A bench pipetting instrument of up to 23 kg stands on one base. The base carries its frame and housing, and one person lifts the instrument by it.

Requirements (x = y = 0 under the head's axis, y to the rear):
- Feet: four, 29 mm across and 18 mm high, at x ±123, y −49 and 155, each with an M4 screw reaching 6 mm into the base.
- Sills: two, 20 mm wide, on top at x ±58. M6 screws enter them from below at y 8 and 78. Longer screws pass through to the parts above: M6 at y 120 and 152, M4 at y −8 and 42.
- Housing: 200 mm wide, held from above by M3 screws at x ±91.5, y 95 and 150.
- Lifting: one hand at each side, outside the housing. No screw head may stand out below.
- Room: x ±235, y −98 to 222.
- Wiped with 70% ethanol; 300 a year.

The plate has to join feet, sills and housing, and serve as the handle. It is milled from 12 mm aluminium 6061-T6 and anodised, which suits 300 a year and ethanol wiping.

At 292 x 250 mm it reaches 8.5 mm beyond the feet on every side. Two slots, 26 x 132 mm, take the fingers. They start 9 mm outside the housing and leave a rim 11 mm wide. Half of 23 kg is 113 N, and 113 N x 132 mm / 8 = 1.9 N m, about 7 MPa in that rim. The upper and lower edges have a 1 mm chamfer for the hands, round both slots and the outline. The fingers carry 113 N at each side on the lower edges, which could cut if they were left sharp.

The thickness also serves the screws. M6 heads sink 6.5 mm and still have 5.5 mm of metal under them; M4 heads sink 7 mm and have 5 mm. The threads for feet and housing are blind, so the opposite face stays closed.

CAD program (build123d, mm):

```python
"""Base."""

from build123d import *

UP = (0, 0, 1)
DOWN = (0, 0, -1)
BELOW = (Align.CENTER, Align.CENTER, Align.MAX)
CUT, SIDES = Mode.SUBTRACT, (-1, 1)
THREAD_PITCH = {2.5: 0.45, 3: 0.5, 4: 0.7, 5: 0.8, 6: 1, 8: 1, 16: 1}  # M8 and M16 are fine
CLEARANCE = {2.5: 2.7, 3: 3.4, 4: 4.5, 5: 5.5, 6: 6.6}
COUNTERBORE = {2.5: 5, 3: 6.5, 4: 8, 5: 10, 6: 11}


def pairs(x, *others):
    return [(side * x, other) for side in SIDES for other in others]


def sink(d):
    return d + 0.5


BASE_W, BASE_D, BASE_T, BASE_R, BASE_Y, EDGE = 292, 250, 12, 20, 53, 1
FEET = pairs(123, BASE_Y - 102, BASE_Y + 102)
GRIP, GRIPS = (26, 132, 6), pairs(122, BASE_Y)
WIDTH = 200
NUT_X = WIDTH / 2 - 8.5
SOLE_SCREWS = pairs(NUT_X, 95, 150)
UPRIGHT_X = 58
UPRIGHT_Y = 105
UPRIGHT_BOLTS = (15, 47)
UPRIGHT_SCREWS = pairs(UPRIGHT_X, *(UPRIGHT_Y + y for y in UPRIGHT_BOLTS))
SILL_BOLTS = (8, 78)
STAGE_BOLTS = (-8, 42)
STAGE_SINK = 7
SILL_SCREWS, STAGE_SCREWS = pairs(UPRIGHT_X, *SILL_BOLTS), pairs(UPRIGHT_X, *STAGE_BOLTS)


def level(z, spots):
    return [(x, y, z) for x, y in spots]


def facing(way, points):
    return [Plane(point, z_dir=way).location for point in points]


def slab(size, height, z=0, spots=((0, 0),), mode=Mode.ADD):
    """A rounded rectangle (length, width, radius), extruded from z."""
    with BuildSketch(Plane.XY.offset(z)) as outline:
        with Locations(*spots):
            RectangleRounded(*size)
    extrude(outline.sketch, height, mode=mode)


def drilled(way, points, d, depth):
    with Locations(*facing(way, points)):
        Cylinder(d / 2, depth, align=BELOW, mode=CUT)


def tapped(way, points, d, depth):
    """Blind threads, drilled two pitches deeper."""
    drilled(way, points, d, depth)
    drilled(way, points, d - THREAD_PITCH[d], depth + 2 * THREAD_PITCH[d])


def counterbored(way, points, d, depth):
    drilled(way, points, CLEARANCE[d], depth)
    drilled(way, points, COUNTERBORE[d], sink(d))


with BuildPart() as base:
    slab((BASE_W, BASE_D, BASE_R), BASE_T, spots=[(0, BASE_Y)])
    slab(GRIP, BASE_T, spots=GRIPS, mode=CUT)
    rims = base.edges().group_by(Axis.Z)
    chamfer(rims[0] + rims[-1], EDGE)  # below too, where the fingers lift
    tapped(DOWN, level(0, FEET), 4, 7.5)
    tapped(UP, level(BASE_T, SOLE_SCREWS), 3, 8)
    counterbored(DOWN, level(0, UPRIGHT_SCREWS + SILL_SCREWS), 6, BASE_T)
    drilled(DOWN, level(0, STAGE_SCREWS), CLEARANCE[4], BASE_T)
    drilled(DOWN, level(0, STAGE_SCREWS), COUNTERBORE[4], STAGE_SINK)

result = base.part
```
